- Separates a robot's wrist wires from the fast hollow shaft through which they pass.
- Datum: the output face of the reducer. Behind it a 21 mm way runs 59 mm to the end of the fast shaft, which turns at up to 3,670 rpm.
- Ahead of the face, the forearm's neck is screwed on. It has a recess 30 mm across and 2 mm deep, then a 22 mm way.
- This part turns with the neck, 170° either way.
- Wires: a loose bundle of about 7 mm that twists inside.
- No room for screws; dry, 0 to 40 °C and warmer near the reducer.
- One per robot, 300 a year.

Nothing may touch the fast shaft, and the wires need a smooth wall. I turn the tube from acetal, which is kind to insulation and does little harm if it ever brushes the steel.

The 21 mm way is shared out as 1 mm of clearance all round, a 1.5 mm wall and a 16 mm bore, ample for a 7 mm bundle that twists.

A flange 1.9 mm thick and 29.96 mm across lies in the neck's recess. Once the neck is screwed on, the flange is trapped between the recess and the reducer's face, so it needs no fastener.

The flange is thinner than the recess is deep, and its thickness is held to +0/-0.05 mm. A flange of the full 2 mm, turned only 0.05 mm too thick, would hold the neck off the reducer, and the neck's screws would clamp acetal, which creeps and lets them slacken. With up to 0.15 mm of play across 30 mm, the tube's far end can tip by 0.3 mm, which its 1 mm of clearance allows.

The length is 62 mm: 2 for the recess, 59 for the way and 1 beyond the shaft's end, so the wires leave the tube clear of the turning edge. The bore's ends are chamfered 0.5 mm.

The part in CadQuery (millimetres):

```python
"""Roll tube. z = 0 is the flange's face on the floor of the neck's recess, 2 mm ahead of the reducer's output face; z runs back toward the fast shaft's end."""

import cadquery as cq

LEAD_IN = 0.5
PLAY = 0.04
ROLL_TUBE_D, ROLL_TUBE_BORE, ROLL_TUBE_LENGTH, ROLL_TUBE_FLANGE = 19, 16, 62, 30
FLANGE_THICKNESS = 1.9  # +0/-0.05, in a recess 2 deep, so that the neck's screws don't clamp the acetal

flange = cq.Workplane("XY").circle((ROLL_TUBE_FLANGE - PLAY) / 2).extrude(FLANGE_THICKNESS)
tube = cq.Workplane("XY").circle(ROLL_TUBE_D / 2).extrude(ROLL_TUBE_LENGTH)

result = (
    flange.union(tube)
    .faces(">Z").workplane().hole(ROLL_TUBE_BORE)
    .faces("<Z or >Z").edges(cq.selectors.RadiusNthSelector(0)).chamfer(LEAD_IN)
    .faces("<Z").edges(cq.selectors.RadiusNthSelector(-1)).chamfer(0.3)
    .faces(">Z").edges(cq.selectors.RadiusNthSelector(-1)).chamfer(0.3)
)
```
